- Seals three round leads, each 1.8 mm across, where they pass through the wall of a small cast cap, and keeps them off its edge.
- Datum: the middle of the three leads.
- The wall is 2 mm thick and round, 46 mm across inside. Its notch is 8 mm wide with a rounded floor 4 mm below the datum, and the sides open by 3° each toward the mouth.
- A flat rubber gasket closes the mouth 6.6 mm above the datum, but only from 4.5 mm outside the wall's inner face; nearer in, the mouth is open to the inside. The cap's flange, 2.5 mm thick, lies against the gasket and reaches 11.5 mm out from the wall's inner face. The notch runs right through it.
- Inside the wall there are 4 mm before the terminals.
- It must not pull out when the leads are tugged.
- Dust, splashes and some oil mist outside; 3,000 a year.

The notch is open on one side, so the seal has to fill it completely when the cap is screwed down. NBR stands the oil mist, and the shape comes straight from a mould that parts at the head.

- The section follows the notch but is 0.5 mm larger on each side and at the floor. At the top it stands 0.1 mm into the gasket. Closing the cap squeezes its sides and floor in the notch, and its top where the gasket lies.
- Three 1.8 mm holes lie on a 2.9 mm circle, with 0.7 mm of rubber between them. They are as wide as the leads, and the notch's squeeze shuts them.
- The body is 9 mm long. It starts 1 mm inside the wall's inner face, so that the head clears the curve, and reaches 8 mm out. Its last 3.5 mm lie against the gasket, which closes the top. It supports the leads beyond the wall and still ends 3.5 mm short of the flange's edge.
- A head at the inner end is 1.5 mm thick and 1.5 mm larger at the sides and floor. It catches behind the wall when the leads are pulled.

The part in FreeCAD (millimetres):

```python
"""Cap grommet. The middle of the leads is the z axis, from the outer end at z = 0 to the head; the notch's mouth is toward +y."""

from math import cos, radians, sin, tan

import FreeCAD as App
import Part
from FreeCAD import Vector

SHORT_DRAFT = 3
REAR = -134
SHIELD_T = 4
SHIELD_Z = REAR - SHIELD_T
GASKET_T, GASKET_SQUEEZE = 0.5, 0.1
GROMMET_SQUEEZE, GROMMET_HEAD = 1, 1.5
CAP_Z = SHIELD_Z - GASKET_T + GASKET_SQUEEZE
NOTCH_W, NOTCH_Z, CAP_GROMMET_L, PAIRS_PCD = 8, -145, 9, 2.9
PAIR_WIRE = 1.8


def polar(radius, angle):
    return radius * cos(radians(angle)), radius * sin(radians(angle))


def circle_of(pcd, count, first=0):
    return [polar(pcd / 2, first + k * 360 / count) for k in range(count)]


def lean(height, angle):
    return height * tan(radians(angle))


PAIR_HOLES = circle_of(PAIRS_PCD, 3, 90)


def notch_section(top, squeeze, z, length):
    """The cap's lead notch, about the middle of the leads, as a solid from z up."""
    half, high = NOTCH_W / 2 + squeeze, top - NOTCH_Z
    mouth = half + lean(high + half, SHORT_DRAFT)
    points = [(-mouth, high), (-half, -half), (half, -half), (mouth, high)]
    wire = Part.makePolygon([Vector(x, y, z) for x, y in points + points[:1]])
    solid = Part.Face(wire).extrude(Vector(0, 0, length))
    corners = [e for e in solid.Edges
               if e.BoundBox.ZLength > length / 2 and e.CenterOfMass.y < 0]
    return solid.makeFillet(half - 0.3, corners)


body = notch_section(CAP_Z + GASKET_SQUEEZE, GROMMET_SQUEEZE / 2, 0, CAP_GROMMET_L)
head = notch_section(CAP_Z + GASKET_SQUEEZE, GROMMET_SQUEEZE / 2 + GROMMET_HEAD, CAP_GROMMET_L, GROMMET_HEAD)  # keeps it in the notch
grommet = body.fuse(head).removeSplitter()
for x, y in PAIR_HOLES:  # one for each lead; the notch squeezes them shut
    grommet = grommet.cut(Part.makeCylinder(PAIR_WIRE / 2, CAP_GROMMET_L + GROMMET_HEAD + 2, Vector(x, y, -1)))

result = grommet
Part.show(result)
```
